A pump and a level sensor are screwed to the underside of a polyethylene spray tank, and each screw needs an anchorage that can't leak. The tank's wall is 2.5 mm thick, with a 12 mm drilled hole at each place; its outer face is the datum. The screws are 4.2 x 16 mm tapping screws and pass through feet 5 mm thick. The pump with its fittings weighs about 0.55 kg and overhangs its four screws, so allow 50 N of pull on one screw in a hard landing. Crop chemicals wet the inner side. With six per tank, the yearly need is 1800.

A screw straight into a 2.5 mm wall would leak and soon strip. A closed plug gives it depth and keeps the liquid in. It is turned from HDPE, because only like material welds soundly to the tank, and its round shape lets it be spin-welded.

The body is 11.8 mm across, 0.2 under the hole, and reaches 13.5 mm inward from the tank's outer face, with a chamfered nose. A flange 20 mm across and 2.5 mm thick lies on the tank's outer face and gives the weld a ring 4 mm wide.

The pilot hole is 3.2 mm and 13 mm deep from the flange's face. The screw enters 16 − 5 = 11 mm, so it doesn't reach the bottom, and 3 mm of solid plastic remains beyond the hole.

The part in FreeCAD (millimetres):

```python
"""Pump boss."""

import FreeCAD as App
import Part
from FreeCAD import Vector

FLANGE_T = 2.5
NECK_PLAY = 0.2
PUMP_BOSS = (20, 12, 13.5, 3.2, 13)
Z = Vector(0, 0, 1)


def rod(d, start, end):
    way = end - start
    return Part.makeCylinder(d / 2, way.Length, start, way)


def lathe_section(points):
    """Half a section, as radius and height, to revolve about z."""
    corners = [Vector(r, 0, z) for r, z in points]
    return Part.Face(Part.makePolygon(corners + corners[:1]))


def boss_profile(flange, opening, length, height, rim):
    """From the inner end to the flange's weld face, and from its rim to its top; the tank's face is at z = 0."""
    body = (opening - NECK_PLAY) / 2
    return [(body - 1, -length), (body, 1 - length), (body, 0), (flange / 2, 0)], [(flange / 2, rim), *([(opening / 2, height)] if rim < height else [])]


def weld_boss(flange, opening, length, pilot, depth, height=FLANGE_T, rim=FLANGE_T):
    under, over = boss_profile(flange, opening, length, height, rim)
    section = lathe_section([(0, -length), *under, *over, (0, height)])
    boss = section.revolve(Vector(0, 0, 0), Z, 360)
    return boss.cut(rod(pilot, Z * height, Z * (height - depth)))


result = weld_boss(*PUMP_BOSS)
Part.show(result)
```
